Please design the foot of a desk globe. It should look like dark, stepped, turned wood. Heights are from the desk.

- A hollow sheet-metal cone stands on your flat top at 37 mm. It is 58 mm across outside. Inside it measures 56.4 mm at the foot and 55.6 mm at 1.5 mm up.
- The underside of the cone's closed top is 27.2 mm above your top at its lowest, and curves down as a cylinder of 173.8 mm radius. It needs support there.
- An M6 carriage bolt, whose 6 mm square neck ends at 65 mm, comes down the middle and ends at 19 mm, threaded for its last 18 mm. It takes a 20 x 1.5 mm washer and a 10 mm nut from below, tightened to 2 N m (about 1.7 kN).
- Rubber feet are stock: 10 mm across, 2 mm thick, with an 8 mm barbed stem for a 6 mm hole.

The parts above weigh 1 kg, centred 205 mm up and 33 mm off the middle. They must stay up on a 6 degree slope. A hand may add 100 N downward. Keep it light and cheap; 30,000 a year.

Light, cheap and wood-like at 30,000 a year points to a hollow ABS moulding with a dark lacquer. The wall is 1.8 mm, and every step narrows upward, so the tool pulls straight.

Six foot sockets lie on a 103 mm radius, which puts the lines between feet 89 mm from the middle. On the slope the load moves 205 x tan 6 = 22 mm, to 55 mm off centre at worst, so it stays inside. The skirt is 222 mm across to cover the feet.

The bolt would crush a plain top. A 12.6 mm boss with eight 2 mm gussets rises inside the cone and is cut to its curved underside. Together they bear on about 130 mm², so 1.7 kN gives 13 MPa.

Twelve ribs, 1.1 mm thick and 11 mm deep, stiffen the top from below. They start at a ring of 14 mm radius, which leaves room for washer and spanner. A 1.5 mm high ring on top, 54.8 mm across, centres the cone with about 0.4 mm of play a side.

The part in FreeCAD (millimetres):

```python
"""Base."""

import math
import FreeCAD as App
import Part
from FreeCAD import Vector

DRAFT = 0.5  # degrees, on ribs, bores and seats
SLOPE = math.tan(math.radians(DRAFT))
ARC_R = 169
ARC_T = 4
ARC_OUT = ARC_R + ARC_T
BASE_R, BASE_Z, BASE_TOP = 111, 1, 37
BASE_WALL = 1.8  # a hollow moulding
BASE_STEPS = [  # outline from the skirt up: radius, height, rounding
    (110, 16, 9), (101, 17.5, 0.5), (100.5, 22, 3), (90, 26, 4), (89.5, 33, 2.5), (86.5, 33.5, 0.4), (86, BASE_TOP, 2.5)]
RIB_COUNT, RIB_T, RIB_H, RIB_RING_R = 12, 1.1, 11, 14
BOSS_D, BOSS_BORE, BOSS_MOUTH = 12.6, 8, 0.4  # takes the bolt's pull inside the cone
GUSSET_COUNT, GUSSET_T, GUSSET_R = 8, 2, 12  # share that pull with the boss
RING_R, RING_H = 27.4, 1.5  # centres the cone
FOOT_COUNT, FOOT_R, FOOT_SOCKET = 6, 103, 6
FOOT_H = 2
CONE_D = 58
CONE_H = 28
CONE_T = 0.8
BOSS_H = CONE_H - CONE_T
CENTRE_Z = BASE_TOP + CONE_H + ARC_OUT

ORIGIN = Vector(0, 0, 0)
X_AXIS = Vector(1, 0, 0)
Y_AXIS = Vector(0, 1, 0)
Z_AXIS = Vector(0, 0, 1)


def base_outline(margin=0):
    """Half section of the base, stepped like turned wood.

    The margin carries it on past the axis and below the skirt.
    """
    r0, z0, _ = BASE_STEPS[0]
    skirt = BASE_R + margin * (BASE_R - r0) / (z0 - BASE_Z)
    half = [(skirt, BASE_Z - margin)] + [(r, z) for r, z, _ in BASE_STEPS]
    half += [(-margin, BASE_TOP), (-margin, BASE_Z - margin)]
    points = [Vector(r, 0, z) for r, z in half]
    edges = []
    last = points[0]
    for i, (_, _, rounding) in enumerate(BASE_STEPS, 1):
        corner = points[i]
        back = (points[i - 1] - corner).normalize()
        ahead = (points[i + 1] - corner).normalize()
        half_angle = back.getAngle(ahead) / 2
        reach = rounding / math.tan(half_angle)
        start = corner + back * reach
        end = corner + ahead * reach
        inward = (back + ahead).normalize()
        middle = corner + inward * (rounding / math.sin(half_angle) - rounding)
        edges.append(Part.LineSegment(last, start).toShape())
        edges.append(Part.Arc(start, middle, end).toShape())
        last = end
    for point in points[-2:] + points[:1]:
        edges.append(Part.LineSegment(last, point).toShape())
        last = point
    return Part.Wire(edges)


def drafted_plate(r_in, r_out, thickness, height):
    """A radial plate along X, rising along Y and narrowing on all four sides."""
    draft = SLOPE * height
    side = thickness / 2
    return Part.makeWedge(
        r_in, 0, -side, -side + draft, r_in + draft,
        r_out, height, side, side - draft, r_out - draft,
    )


def base_room():
    """The hollow under the base, less its ribs and the sockets of the feet."""
    ceiling = BASE_TOP - BASE_WALL
    inside = base_outline(BASE_WALL).makeOffset2D(-BASE_WALL).Wires[0]
    hollow = Part.Face(inside).revolve(ORIGIN, Z_AXIS, 360)

    hanging = Vector(0, 0, ceiling)
    down = Vector(0, 0, -1)
    rib_ring = Part.makeCone(
        RIB_RING_R + RIB_T, RIB_RING_R + RIB_T - SLOPE * RIB_H, RIB_H, hanging, down
    ).cut(Part.makeCone(RIB_RING_R, RIB_RING_R + SLOPE * RIB_H, RIB_H, hanging, down))

    rib_start = RIB_RING_R + RIB_T / 2
    rib = drafted_plate(rib_start, rib_start + BASE_R - RIB_RING_R, RIB_T, RIB_H)
    rib.rotate(ORIGIN, X_AXIS, -90)
    rib.translate(hanging)
    ribs = [
        rib.rotated(ORIGIN, Z_AXIS, (i + 0.5) * 360 / RIB_COUNT) for i in range(RIB_COUNT)
    ]

    foot = Vector(FOOT_R, 0, FOOT_H)
    socket_r = FOOT_SOCKET / 2
    socket = Part.makeCone(
        socket_r + RIB_T, socket_r + RIB_T + SLOPE * ceiling, ceiling, foot
    ).cut(Part.makeCone(socket_r, socket_r - SLOPE * ceiling, ceiling, foot))
    sockets = [socket.rotated(ORIGIN, Z_AXIS, i * 360 / FOOT_COUNT) for i in range(FOOT_COUNT)]

    room = hollow.cut(rib_ring)
    for solid in ribs + sockets:
        room = room.cut(solid)
    return room


base = Part.Face(base_outline()).revolve(ORIGIN, Z_AXIS, 360).cut(base_room())

top = Vector(0, 0, BASE_TOP)
ring_draft = RING_H * math.tan(math.radians(2 * DRAFT))
ring = Part.makeCone(RING_R, RING_R - ring_draft, RING_H, top).cut(
    Part.makeCone(RING_R - RIB_T, RING_R - RIB_T + ring_draft, RING_H, top)
)
boss = Part.makeCone(BOSS_D / 2 + SLOPE * CONE_H, BOSS_D / 2, CONE_H, top)
gusset = drafted_plate(BOSS_BORE / 2, GUSSET_R, GUSSET_T, CONE_H)
gusset.rotate(ORIGIN, X_AXIS, 90)
gusset.translate(top)
gussets = [gusset.rotated(ORIGIN, Z_AXIS, i * 360 / GUSSET_COUNT) for i in range(GUSSET_COUNT)]
base = base.multiFuse([ring, boss] + gussets)

# bears under the cone's saddle
saddle = Part.makeCylinder(ARC_OUT + CONE_T, CONE_D, Vector(0, -CONE_D / 2, CENTRE_Z), Y_AXIS)
mouth_z = BASE_TOP + BOSS_H - BOSS_MOUTH
bore_h = BOSS_H + BASE_WALL
bore = Part.makeCone(
    BOSS_BORE / 2 + SLOPE * bore_h, BOSS_BORE / 2, bore_h, Vector(0, 0, mouth_z - bore_h)
)
mouth = Part.makeCone(  # clears the bolt's square neck
    BOSS_BORE / 2, BOSS_BORE / 2 + 2 * BOSS_MOUTH, 2 * BOSS_MOUTH, Vector(0, 0, mouth_z)
)
base = base.cut(saddle).cut(bore).cut(mouth)

result = base.removeSplitter()
Part.show(result)
```
